Between a drone's motor and its propeller sits a coupling that stays on the propeller, goes on and off by hand and one small key, and must never come off in flight. From the motor's flat top, 19 mm across, at z = 0 rises a right-hand M6 stub 8 long, with a neck 4.6 in diameter from z = 0.7 to 3.9; the propeller's boss is 19 across and 3.5 thick, with a 4 mm bore and two M3 holes 12 apart, under a 2 mm washer with the same holes. The rotor turns anticlockwise seen from above at up to 6,000 rpm, with 15 N of thrust and 0.4 N m, and 300 a year are wanted.

The motor drives anticlockwise and the air holds the propeller back, so a right-hand thread winds itself tight. As a second guard an M3 set screw enters from the side at z = 2.3, the middle of the stub's neck. A loosened hub can turn but can't climb off. The 6 mm screw ends inside the rim.

It is a round piece with its accuracy on one axis, so it is turned from 6061 bar, and the M3 holes are drilled in a jig. The body is 19 across, like both neighbours, and 12.5 high: the M6 drill goes 11.2 deep at its full 5 mm, where the program draws the hole's end flat, 1.3 mm under the propeller's face. The drill's 118° point runs 1.5 mm further, into the solid root of the pilot, and leaves 0.8 mm at the thinnest, by the pilot's foot. That is enough, as the pilot only centres and the two M3 screws carry the thrust. The first 4.2 mm are opened to 6.2, so the thread works only above the neck.

A 3.95 mm pilot rises 5.5 mm through propeller and washer and centres both. The two M3 threads stand 6 mm out, leaving 1.5 mm of wall to the M6 bore and 2 to the rim.

CAD program (CadQuery, mm):

```python
"""Right-hand propeller hub. Stays on its propeller and spins onto the motor's stub; the propeller's drag draws it tight, and a set screw in the stub's neck keeps it on."""

import cadquery as cq

LEAD = 0.4
STUB_D = 6
STUB_NECK = (4.6, 0.7, 3.9)
HUB_D, PROP_HUB_H, PROP_BOSS, PROP_WASHER = 19, 12.5, 3.5, 2
PROP_BORE, PROP_HOLES = 4, 6  # propeller face: 4 bore, two M3 12 apart
STUB_THREAD, STUB_DRILL, STUB_ENTRY = 9.5, 11.2, (6.2, 4.2)
HUB_SEAM, SEAM_W, SEAM_DEPTH = 7.5, 0.5, 0.3
SET_SCREW_Z = sum(STUB_NECK[1:]) / 2


def turned(*points):
    """A turned piece from its (radius, height) profile."""
    return cq.Workplane("XZ").polyline(points).close().revolve(360, (0, 0, 0), (0, 1, 0))


def bore(diameter, depth):
    """A round cutter up the axis from the hub's open end."""
    return cq.Workplane("XY").circle(diameter / 2).extrude(depth)


r, pilot, top = HUB_D / 2, (PROP_BORE - 0.05) / 2, PROP_HUB_H + PROP_BOSS + PROP_WASHER
seam = [(r, HUB_SEAM), (r - SEAM_DEPTH, HUB_SEAM), (r - SEAM_DEPTH, HUB_SEAM + SEAM_W), (r, HUB_SEAM + SEAM_W)]
hub = (
    turned((0, 0), (r - LEAD, 0), (r, LEAD), *seam, (r, PROP_HUB_H - LEAD), (r - LEAD, PROP_HUB_H), (pilot, PROP_HUB_H),
           (pilot, top - LEAD), (pilot - LEAD, top), (0, top))
    .cut(bore(*STUB_ENTRY))
    .cut(bore(STUB_D, STUB_THREAD))  # M6
    .cut(bore(5, STUB_DRILL))
    .cut(cq.Workplane("XY").pushPoints([(-PROP_HOLES, 0), (PROP_HOLES, 0)]).circle(3 / 2).extrude(top))  # M3
    .cut(cq.Workplane("XZ").center(0, SET_SCREW_Z).circle(3 / 2).extrude(-HUB_D))  # M3
)

result = hub
```
